- Double gear for the small gearboxes of a robot vacuum; it is the last step before the output gear.
- It spins on a fixed 2 mm steel pin, between two fixed posts 4.4 mm across whose tips are 7.8 mm apart. Datum: the lower tip. The piece may reach down round the lower post.
- In the most loaded gearbox it is driven by a 12-tooth pinion, module 0.6, profile shift +0.3, at 14.4 mm centres, heights -1.45 to 2.05. Ratio there: 3:1.
- There it drives a 26-tooth gear, module 0.8, shift -0.3, at 15.2 mm centres, heights 2.55 to 7.55. Ratio: 26:12.
- Worst load: 0.5 N m for short moments at the 26-tooth gear, 0.2 N m in steady running.
- Fastest use: about 2,600 rpm, in another gearbox with light load.
- Greased once for life, indoors, and it should run quietly.
- Six in each robot, so 1.8 million a year.

At 1.8 million a year, both gears have to come out of one mould as one piece. Acetal runs quietly on steel with little grease.

The ratios set a 36-tooth wheel of module 0.6 and a 12-tooth pinion of module 0.8. Twelve teeth would be undercut, so the pinion is shifted by +0.3. The wheel gets -0.3, which keeps the standard centres with its shifted driver.

The pinion carries the load: 0.5 N m on its mate's 10.4 mm pitch radius is 48 N. Over the mate's 5 mm face, 48/(5 x 0.8 x 0.32) is about 38 MPa at the root. Acetal bears that for short peaks if the roots are rounded; steady running gives 15 MPa. Sharp roots can at least double the stress, to 76 MPa in the peaks, and acetal yields at about 65. So the pinion's roots have a radius of 0.2 mm and the wheel's 0.15 mm, as much as the clearance under the mates' tips. The pinion's tooth is 1.4 mm thick at the root and loaded 1.7 mm above it, so by Dolan and Broghamer's formula the notch factor is 0.18 + (1.4/0.2)^0.15 x (1.4/1.7)^0.45, about 1.4. That makes 53 MPa in the peaks and 21 MPa in steady running. The pinion is 5.5 mm long and the wheel 3 mm wide.

A recess 1.2 mm deep under the wheel takes the lower post, and leaves a 1.8 mm web beside a rim of about 1.5 mm, so the wheel cools evenly. The bore is 2.2 mm, and 0.5 mm of end float remains.

The part in build123d (millimetres):

```python
"""Coarse cluster. z = 0 is the wheel's underside, 0.95 mm below the lower post's tip when the end float is shared evenly."""

from math import acos, cos, degrees, pi, radians, sin, tan
from build123d import *

LEAD_IN = 0.3
FINE, COARSE, SHIFT, BACKLASH = 0.6, 0.8, 0.3, 0.12
ROOT_RADIUS = 0.25  # in modules, as much as the clearance under the mates' tips
PINION_Z = 12
WHEEL_Z = 36
FACE = 3
OUTPUT_FACE = 5
WEB_RECESS = 1.2
GEAR_PIN = 2


def polar(r, angle, centre=(0, 0)):
    return (centre[0] + r * cos(radians(angle)), centre[1] + r * sin(radians(angle)))


def polygon(points, r=0):
    """Corners are rounded by r, or by a point's third number."""
    with BuildSketch() as sketch:
        corners = [p[:2] for p in points]
        clockwise = sum(a[0] * b[1] - a[1] * b[0] for a, b in zip(corners, corners[1:] + corners[:1])) < 0
        Polygon(*(corners[::-1] if clockwise else corners), align=None)
        for p in points:
            if radius := p[2] if len(p) > 2 else r:
                fillet(sketch.vertices().sort_by_distance((*p[:2], 0))[0], radius)
    return sketch.sketch


def toothed(module, teeth, shift):
    """A 20 degree involute gear with a tooth on +x and rounded roots."""
    pitch, pressure = module * teeth / 2, radians(20)
    base, tip, root = pitch * cos(pressure), pitch + module * (1 + shift), pitch - module * (1.25 - shift)
    involute = lambda a: tan(a) - a
    thick = module * (pi / 2 + 2 * shift * tan(pressure)) - BACKLASH / 2
    half = lambda r: degrees(thick / 2 / pitch + involute(pressure) - involute(acos(min(base / r, 1))))
    step, radii = 360 / teeth, (root, (root + tip) / 2, tip)
    edges = []
    for k in range(teeth):
        rise, fall = ([polar(r, k * step + side * half(r)) for r in radii] for side in (-1, 1))
        edges += [Edge.make_three_point_arc(*rise), Edge.make_line(rise[2], fall[2]), Edge.make_three_point_arc(*fall[::-1]), Edge.make_line(fall[0], polar(root, (k + 1) * step - half(root)))]
    face = Face(Wire(edges))
    return face.fillet_2d(ROOT_RADIUS * module, [v for v in face.vertices() if v.X**2 + v.Y**2 < pitch**2])


def prisms(outlines, z0, z1, draft=0, plane=Plane.XY):
    """Each outline at its full size on z0, narrowing by the draft toward z1."""
    way = plane.z_dir * (z1 - z0)
    faces = [plane.offset(z0) * face for outline in (outlines if isinstance(outlines, list) else [outlines]) for face in outline.faces()]
    faces = [face if face.normal_at().dot(way) > 0 else -face for face in faces]
    return [Solid.extrude_taper(face, way, draft) if draft else Solid.extrude(face, way) for face in faces]


def pad(outlines, z0, z1, draft=0, plane=Plane.XY):
    add(prisms(outlines, z0, z1, draft, plane))


def seats(points, d, z0, z1):
    """Bores with a lead-in at their mouth z0."""
    r, lead = d / 2, LEAD_IN if z1 > z0 else -LEAD_IN
    add([spun([(0, z0), (r + LEAD_IN, z0), (r, z0 + lead), (r, z1), (0, z1)], p) for p in points], mode=Mode.SUBTRACT)


def spun(profile, at=(0, 0), r=0):
    """A profile of (radius, z) revolved about the upright through a point."""
    return Solid.revolve(Plane((*at, 0), (1, 0, 0), (0, -1, 0)) * polygon(profile, r).face(), 360, Axis((*at, 0), (0, 0, 1)))


module = COARSE
width = OUTPUT_FACE + 0.5

with BuildPart() as part:
    pad(toothed(FINE, WHEEL_Z, -SHIFT), 0, FACE)
    pad(toothed(module, PINION_Z, SHIFT), FACE, FACE + width)
    add(spun([(0, 0), (8.4, 0), (8.3, WEB_RECESS), (0, WEB_RECESS)]), mode=Mode.SUBTRACT)  # evens the web, and takes the pin's post
    seats([(0, 0)], GEAR_PIN + 0.2, WEB_RECESS, FACE + width)

result = part.part
```
